We need a drone leg that a user can fold inward under the arm and lock again, hanging or folded, with a hand knob.

From the pivot axis, level and across the arm: the ground is 105.5 mm below. The leg straddles a fixed tongue 9.6 mm thick, 12 mm long along the arm and reaching 8.5 mm below the axis. Both its faces have four radial grooves at 90 degrees, from 3.15 mm radius outward, 1.05 mm deep, 2.5 mm wide at the mouth and 1.5 mm at the floor. The clamp's shoulders lie 6.3 mm above the axis on both sides of the tongue.

An M3 x 30 bolt runs through, with a lock nut of 5.5 mm across flats at one end. At the other, the knob's 6.4 mm spigot must reach the tongue. Landing puts 33 N upward and 22 N along the arm on the foot. 40,000 legs a year, used outdoors.

Locking by friction alone would need a very tight bolt, so the far ear carries four radial teeth that the bolt draws into the tongue. The near ear stands 1.2 mm off the tongue. With the knob loosened, the leg shifts by that much, the teeth clear the grooves, and it folds. The ears are round inboard to let it turn, and square outboard to stop against the clamp.

It is moulded in PA6-GF30, parted in its middle plane. Slides form the nut's pocket, the spigot's hole and a hollow in the foot.

The leg is 12 mm thick and tapers from 19 to 9 mm wide, with a V slot that leaves two prongs. Only the toothed ear is locked, so its prong may carry the bending alone: 22 N × 94.5 mm = 2,080 N mm on 4.5 mm of width, 12 mm deep, is about 19 MPa.

The model, in build123d:

```python
"""Leg. Drafted both ways from its middle plane."""

import math
from build123d import *

LEAD_IN = 0.4
DRAFT = 0.6
PIVOT_Z = 105.5
LEG_T, LEG_W, FOOT_W = 12, 19, 9
SHOULDER, FORK_W, FORK_PLAY, TONGUE_DROP = 6.3, 10, 0.2, 8.5
TONGUE_W = FORK_W - 2 * FORK_PLAY
LOCK_TEETH = 4
LOCK_H = 1.2
LOCK_ROOT = 2.6
LOCK_CREST = 1.5
LOCK_LIFT = 1.2
SPIGOT_D, SPIGOT_PLAY = 6.4, 0.3
LOCK_R = (SPIGOT_D + SPIGOT_PLAY) / 2
FORK_DROP, SLOT_DROP, SLOT_TIP, PRONG_T = 11, 74.5, 2, 4.5
TAPER_ROWS = ((-20, LEG_W), (-60, 15))  # height, width
FOOT_CORE = (7, 5, 27.5)  # length, width and depth of the hollow that opens in the sole
PIVOT_HOLE = 3.4
BOSS_D = 11
BOSS_H = 1.5
HEX_AF = 5.5
HEX_PLAY = 0.2
M3_NUT_H = 2.4
LOW = (Align.CENTER, Align.CENTER, Align.MIN)
HIGH = (Align.CENTER, Align.CENTER, Align.MAX)


def lean(depth, angle=DRAFT):
    """How far a drafted face leans over that depth."""
    return abs(depth) * math.tan(math.radians(angle))


def lock_teeth(side, play=0.0):
    """Radial teeth on an ear's inner face, which reach into the tongue on that side; with play, what cuts their grooves."""
    root = LOCK_ROOT + 2 * LEAD_IN * (LOCK_ROOT - LOCK_CREST) / (2 * LOCK_H)
    top = SHOULDER if play else LEG_T / 2 - LEAD_IN  # the upper groove takes the longer, inboard tooth when the leg is folded
    with BuildPart() as tooth:
        with BuildSketch(Plane.YZ):
            Polygon((-root / 2, -LEAD_IN), (root / 2, -LEAD_IN), (LOCK_CREST / 2, LOCK_H), (-LOCK_CREST / 2, LOCK_H), align=None)
        extrude(amount=LEG_T)
    with BuildPart() as teeth:
        with PolarLocations(0, LOCK_TEETH):
            add(tooth.part)
        Cylinder(LOCK_R - 4 * play, 4 * LOCK_H, mode=Mode.SUBTRACT)
    with BuildPart() as placed:
        with Locations(Location((0, side * (FORK_W / 2 - play), 0), (90 * side, 0, 0))):
            add(teeth.part)
        with Locations((0, 0, top)):
            Box(LEG_T + 4 * play, LEG_W, top + TONGUE_DROP + 4 * play, align=HIGH, mode=Mode.INTERSECT)
    return placed.part


def foot_core():
    with BuildPart() as hollow:
        with BuildSketch(Plane.XY.offset(-PIVOT_Z)):
            RectangleRounded(*FOOT_CORE[:2], 1.5)
        extrude(amount=FOOT_CORE[2], taper=DRAFT)
    return hollow.part


def leg_section(x):
    """Across the leg, that far from its middle plane: every edge has drawn in by the draft."""
    less = lean(x)
    knee, waist = [(width / 2 - less, z) for z, width in TAPER_ROWS]
    outer, top, sole = LEG_W / 2 - less, SHOULDER - less, (FOOT_W / 2 - less, less - PIVOT_Z)
    far, near = FORK_W / 2 + less, -TONGUE_W / 2 - LOCK_LIFT - less
    inner = [(far, knee[1]), (waist[0] - PRONG_T + 2 * less, waist[1]), (SLOT_TIP / 2 + less, -SLOT_DROP), (SLOT_TIP / 4 + less, -SLOT_DROP - 1 - less)]
    with BuildSketch(Plane.YZ.offset(x)) as section:
        with BuildLine():
            for side in (1, -1):
                Line((side * outer, top), (side * knee[0], knee[1]))
                ThreePointArc(*[(side * y, z) for y, z in (knee, waist, sole)])
            Line(sole, (-sole[0], sole[1]))
            Polyline((outer, top), (far, top), *inner, *[(-y, z) for y, z in inner[::-1]], (near, -FORK_DROP), (near, top - 2 * LEAD_IN), (near - LEAD_IN, top), (-outer, top))
        make_face()
    return section.sketch


near = -TONGUE_W / 2 - LOCK_LIFT
with BuildPart() as leg:
    loft([leg_section(x) for x in (-LEG_T / 2, 0, LEG_T / 2)], ruled=True)
    add(lock_teeth(1))
    with BuildSketch(Plane.XZ):  # the ears are round on the inboard side and square, as a stop, on the other
        Rectangle(LEG_T, LEG_T, align=(Align.MAX, Align.MIN))
        Circle(LEG_T / 2, mode=Mode.SUBTRACT)
    extrude(amount=LEG_W, both=True, mode=Mode.SUBTRACT)
    with BuildSketch(Plane.XZ.offset(-LEG_W / 2 - BOSS_H)):
        Circle(BOSS_D / 2 - BOSS_H)
    extrude(amount=BOSS_H + 0.1, taper=-45)
    with BuildSketch(Plane.XZ.offset(-LEG_W / 2 - BOSS_H)):
        RegularPolygon((HEX_AF + HEX_PLAY) / 2, 6, major_radius=False)
    extrude(amount=M3_NUT_H + LEAD_IN, taper=DRAFT, mode=Mode.SUBTRACT)
    Cylinder(PIVOT_HOLE / 2, 2 * LEG_W, rotation=(90, 0, 0), mode=Mode.SUBTRACT)
    with Locations(Location((0, near + 0.1, 0), (90, 0, 0))):
        Cone(LOCK_R, LOCK_R + lean(LEG_W / 2), LEG_W / 2, align=LOW, mode=Mode.SUBTRACT)
    add(foot_core(), mode=Mode.SUBTRACT)

result = leg.part
```
